- Covers the sensor board at the rear of a motor and anchors its cable. z from the motor's mounting face, on the shaft axis; y toward the cable.
- Housing: 42 mm square, face at z 83; M2.5 threads at (−16.2, 16.2) and (16.2, −16.2) for screws 6 mm long. At ±(15.5, 15.5) a screwdriver must reach M3 heads 5.5 across.
- Board: 37.6 across, z 93.5 to 94.5, cut off at y 15, and at y 12.7 beyond x ±6.5; notched round all four corner screws. Loose cores loop over its middle, up to z 98.7 within 15 mm of the axis.
- Cable outlet on the flat side, y 21: hole 6.7 across at z 92.5; two 2.5 mm tapping screws at x ±9.5, reaching in to y 14.
- Must keep out 1 mm wires; knocks, tugs on the cable.
- 5,000 a year.

A thin box with a hole in its side is a moulding with one slide. I take PBT-GF30, which is stiff and holds tapping screws.

The walls are 1.4 mm. The edge and corners of the rear end at z 98.5; a round boss, 36 mm across, goes on to z 101, to make room for the looped cores. Two opposite corners are notched for the M3 heads, with 3.3 mm radius round each screw, so the motor can be taken off with the cap in place.

The other two corners have wells from the rear down to z 85. There 2 mm of plastic lies under the heads, so the 6 mm screws reach 4 mm into the housing.

The outlet's screws need far more than a 1.4 mm wall. Two ribs, at least 4.8 mm wide, run in from the flat side to y 13.3, with 2.15 mm pilot holes. They take the tug on the cable, so the board's plug doesn't.

The rib at x −9.5 runs on to x −14, into the solid corner round the screw's well. At 4.8 mm wide it would stop about 0.4 mm short of that corner, and the steel in that slot would be a blade 7 mm high, which soon breaks. The board is cut away there too.

CAD program (CadQuery, mm):

```python
"""Encoder cap."""

from math import radians, tan
import cadquery as cq

STOCK = 0.5  # added on the cable's side and cut off again, which leaves that side without draft
SHELL_DRAFT = 0.6
LEAD_IN = 0.3  # added to the diameter of the screws' wells, at the mouth
CLEAR = {2: 2.3, 2.5: 2.8, 3: 3.4, 6: 6.6}
MOTOR = 42
MOTOR_CHAMFER = 4
TIE_SQUARE = 31
HOUSING_REAR = 83
CAP_REAR = 98.5
CAP_TOP = 101
NOTCH_R = 3.3
CAP_WALL, CAP_BOSS_D, CAP_BOSS_CHAMFER = 1.4, 36, 1
CAP_SCREWS = [(-16.2, 16.2), (16.2, -16.2)]
CAP_SCREW_SEAT = 85
CAP_SCREW_HEAD = 4.8
CAP_DOME_R, CAP_RIB, CAP_RIB_FOOT, CAP_PILOT_HOLE = 15.5, 2.4, 13.3, 2.15
CAP_RIB_END = -14  # the rib beside a screw's well runs on into its corner, as a slot between them would be too thin for the mould's steel
CAP_TUBE_R = CAP_SCREW_HEAD / 2 + CAP_WALL
ENCODER_OUTLET_Z = 92.5
OUTLET_SCREW_X = 9.5
THIN_CABLE = 5.5
BUSH_LINING = 0.6
THIN_HOLE = THIN_CABLE + 2 * BUSH_LINING


def square_of(side):
    return [(x * side / 2, y * side / 2) for x, y in ((1, 1), (-1, -1), (-1, 1), (1, -1))]


def lean(height, angle):
    return height * tan(radians(angle))


TIES = square_of(TIE_SQUARE)
NOTCHED = TIES[:2]
OUTLET_SCREWS = (-OUTLET_SCREW_X, OUTLET_SCREW_X)


def level(z):
    return cq.Workplane("XY", origin=(0, 0, z))


def turned(points):
    """A half section (r, z) turned about the z axis."""
    return cq.Workplane("XZ").polyline(points).close().revolve(360, (0, 0), (0, 1))


def cored(d, depth, draft):
    """A hole as a core pin leaves it: d at the mouth, narrower further in."""
    return turned([(0, 0), (d / 2, 0), (d / 2 - lean(depth, draft), -depth), (0, -depth)])


def motor_outline(top=0):
    """The motor's chamfered square; top is stock on the side of the outlets."""
    a, b = MOTOR / 2, MOTOR / 2 - MOTOR_CHAMFER
    return cq.Sketch().polygon(
        [(a, -b), (a, b), (b - top, a + top), (top - b, a + top), (-a, b), (-a, -b), (-b, -a), (b, -a), (a, -b)]
    )


def corner_notches(screws, radius):
    """Squares that open the motor's corners, rounded about the screws in them."""
    centres = [(x + (MOTOR / 2 - radius) * x / abs(x), y + (MOTOR / 2 - radius) * y / abs(y)) for x, y in screws]
    return cq.Sketch().push(centres).rect(MOTOR, MOTOR).reset().vertices().fillet(radius)


def cap_room():
    """The inside of the cap before its ribs, from the mouth."""
    outline = (
        cq.Sketch()
        .rect(MOTOR - 2 * CAP_WALL, MOTOR - 2 * CAP_WALL)
        .face(corner_notches(NOTCHED, NOTCH_R + CAP_WALL), mode="s")
        .face(corner_notches(CAP_SCREWS, CAP_TUBE_R), mode="s")
    )
    dome = cq.Solid.makeCone(
        CAP_DOME_R, CAP_DOME_R - 0.5, CAP_TOP - CAP_REAR, pnt=cq.Vector(0, 0, CAP_REAR - CAP_WALL)
    )
    return (
        level(HOUSING_REAR)
        .placeSketch(outline)
        .extrude(CAP_REAR - CAP_WALL - HOUSING_REAR, taper=SHELL_DRAFT)
        .union(cq.Workplane(obj=dome))
    )


boss = CAP_BOSS_D / 2
room = cap_room()
part = (
    level(HOUSING_REAR)
    .placeSketch(motor_outline(STOCK).face(corner_notches(NOTCHED, NOTCH_R), mode="s"))
    .extrude(CAP_REAR - HOUSING_REAR, taper=SHELL_DRAFT)
    .cut(
        cq.Workplane("XY", origin=(0, MOTOR / 2, HOUSING_REAR))
        .box(MOTOR, MOTOR, MOTOR, centered=(True, False, True))
    )
    .union(
        turned([(0, CAP_REAR), (boss, CAP_REAR), (boss - 0.1, CAP_TOP - CAP_BOSS_CHAMFER), (boss - CAP_BOSS_CHAMFER, CAP_TOP), (0, CAP_TOP)])
    )
    .cut(room)
)

# ribs for the outlet's screws
for start, end in ((CAP_RIB_END, CAP_RIB - OUTLET_SCREW_X), (OUTLET_SCREW_X - CAP_RIB, OUTLET_SCREW_X + CAP_RIB)):
    rib = (
        level(CAP_TOP - CAP_WALL)
        .moveTo((start + end) / 2, (CAP_RIB_FOOT + MOTOR / 2) / 2 - 0.25)
        .rect(end - start, MOTOR / 2 - CAP_RIB_FOOT - 0.5)
        .extrude(ENCODER_OUTLET_Z - CAP_RIB - CAP_TOP + CAP_WALL, taper=SHELL_DRAFT)
    )
    part = part.union(rib.intersect(room))

well = cored(CAP_SCREW_HEAD + LEAD_IN, CAP_REAR - CAP_SCREW_SEAT, SHELL_DRAFT)
for x, y in CAP_SCREWS:
    part = part.cut(well.translate((x, y, CAP_REAR)))
part = part.cut(
    level(HOUSING_REAR - 1).pushPoints(CAP_SCREWS).circle(CLEAR[2.5] / 2).extrude(CAP_TOP - HOUSING_REAR + 2)
)

part = part.cut(
    cq.Workplane("XZ", origin=(0, MOTOR / 2, ENCODER_OUTLET_Z)).circle(THIN_HOLE / 2).extrude(2 * CAP_WALL)
)
pilot = cored(CAP_PILOT_HOLE, MOTOR / 2 - CAP_RIB_FOOT + 0.1, SHELL_DRAFT).rotate((0, 0, 0), (1, 0, 0), -90)
for x in OUTLET_SCREWS:
    part = part.cut(pilot.translate((x, MOTOR / 2, ENCODER_OUTLET_Z)))

result = part
```
